The stator of our stepper motor needs an insulator at each end, to keep eight coils off the steel while a needle winds them. One moulding should serve both ends: 1,500 a year for the front, as many for the rear, and more for other motors.

Datum is the stator's end face and axis. The stack is 16 ±0.15 long, with eight poles 3.8 wide. Slots run from 14.8 to 18.3 from the axis, the outer wall being an octagon. Each coil is 34 turns of wire, 0.334 over its enamel.

At the rear a 0.8 thick circuit board lies 3.3 above the face, held by two 1.4 holes, 13.5 apart and each 17.6 from the axis, over the middles of two neighbouring slots. The motor cap's hub fills everything within 13.7 of the axis, and its floor is 5.2 above the face. The coils run hot, at up to 1.5 A.

Hot coils and winding tension call for a stiff plastic that stands heat: PA6 with 30% glass, injection moulded.

Liners 0.95 mm thick reach 7.5 mm into every slot. Two insulators cover 15 of the 16 mm, so they never meet before seating, even on a short stack. A slight draft frees them from the mould.

On the face, a saddle bridges each pole. Cheeks at 13.9 mm from the axis and an octagonal outer wall, both 3.3 high, keep the coil between them. The coil has 2.35 mm along the pole and 2.1 mm of build: seven turns by six layers, room for 42 where 34 are needed.

Two posts at the wall carry 1.2 mm pegs for the board, 1.7 high, so that heat can form heads over it. At the front the pegs stay unused; they end at 5.0 mm, just clear of the cap.

The part in CadQuery (millimetres):

```python
"""Front insulator."""

from math import cos, radians, sin, tan
import cadquery as cq

EDGE = 0.3                                  # broken edges and lead-ins
SHOE_D = 29.6
YOKE = 18.3
POLE_W = 3.8
POLES = 8
LINER_T, LINER_L, LINER_PLAY, WALL_H, WALL_R = 0.95, 7.5, 0.05, 3.3, 4
CHEEK_AT, CHEEK_W = 13.9, 10
POST_R = 17.6
POST_D = 1.9
PEG_D = 1.2
PEG_H = 1.7
LINER_DRAFT = 0.55


def pair(span, middle=0):
    return [middle - span / 2, middle + span / 2]


def polar(radius, angle):
    return radius * cos(radians(angle)), radius * sin(radians(angle))


POST_ANGLES = pair(360 / POLES, 90)
PEGS = [polar(POST_R, a) for a in POST_ANGLES]


def turned(profile):
    """A solid of revolution about z through (radius, z) corners."""
    return cq.Workplane("XZ").polyline(profile).close().revolve(360, (0, 0, 0), (0, 1, 0))


def octagon(apothem, corner):
    """An octagonal block as high as the wall, flats facing the poles."""
    radius = apothem / cos(radians(180 / POLES))
    return (
        cq.Workplane()
        .polyline([polar(radius, (i + 0.5) * 360 / POLES) for i in range(POLES)])
        .close()
        .extrude(WALL_H)
        .edges("|Z")
        .fillet(corner)
    )


def slot_side(inset, end):
    """One side of the U: along a pole's flank to the yoke, round the corner, and back."""
    flank, yoke = POLE_W / 2 + LINER_PLAY + inset, YOKE - LINER_PLAY - inset
    centre = YOKE - LINER_PLAY - WALL_R
    half = radians(180 / POLES)
    near = [(end, flank), (yoke, flank), (yoke, centre * tan(half))]
    middle = polar(centre / cos(half) + WALL_R - inset, 180 / POLES)
    c, s = cos(2 * half), sin(2 * half)
    far = [(x * c + y * s, x * s - y * c) for x, y in reversed(near)]
    return near, middle, far


def liner_section(thinning, z):
    """The U that lines one slot: a pole's flank, the yoke, the next pole's flank."""
    end = SHOE_D / 2 + thinning
    near, middle, far = slot_side(thinning, end)
    inner_near, inner_middle, inner_far = slot_side(LINER_T - thinning, end)
    return (
        cq.Workplane(origin=(0, 0, z))
        .polyline(near)
        .threePointArc(middle, far[0])
        .polyline(far[1:] + inner_far[::-1], includeCurrent=True)
        .threePointArc(inner_middle, inner_near[-1])
        .polyline(inner_near[1::-1], includeCurrent=True)
        .close()
        .val()
    )


def insulator_with(peg):
    """z = 0 lies on the stack; the slot liners reach down into it."""
    outside, saddle = YOKE - LINER_PLAY, POLE_W + 2 * (LINER_PLAY + LINER_T)
    wall = octagon(outside, WALL_R).cut(octagon(outside - LINER_T, WALL_R - LINER_T))

    thinning = LINER_L * tan(radians(LINER_DRAFT))
    liner = cq.Workplane(
        obj=cq.Solid.makeLoft([liner_section(0, 0), liner_section(thinning, -LINER_L)], True)
    )

    posts = (                               # posts for the lead board
        cq.Workplane()
        .polarArray(POST_R + POST_D / 4, POST_ANGLES[0], 360 / POLES, 2)
        .slot2D(1.5 * POST_D, POST_D)
        .extrude(WALL_H)
        .intersect(octagon(outside, WALL_R))
    )

    saddle_l = outside - EDGE - CHEEK_AT
    saddles = (
        cq.Workplane()
        .polarArray(CHEEK_AT + saddle_l / 2, 0, 360, POLES)
        .rect(saddle_l, saddle)
        .extrude(LINER_T)
    )
    cheeks = (
        cq.Workplane()
        .polarArray(CHEEK_AT + LINER_T / 2, 0, 360, POLES)
        .rect(LINER_T, CHEEK_W)
        .extrude(WALL_H)
    )

    insulator = wall.union(posts).union(saddles).union(cheeks)
    for i in range(POLES):
        insulator = insulator.union(liner.rotate((0, 0, 0), (0, 0, 1), i * 360 / POLES))
    for x, y in PEGS:
        insulator = insulator.union(peg.translate((x, y, WALL_H)))
    return insulator


peg = PEG_D / 2

result = insulator_with(turned([(0, 0), (peg, 0), (peg, PEG_H - EDGE), (peg - EDGE / 2, PEG_H), (0, PEG_H)]))
```
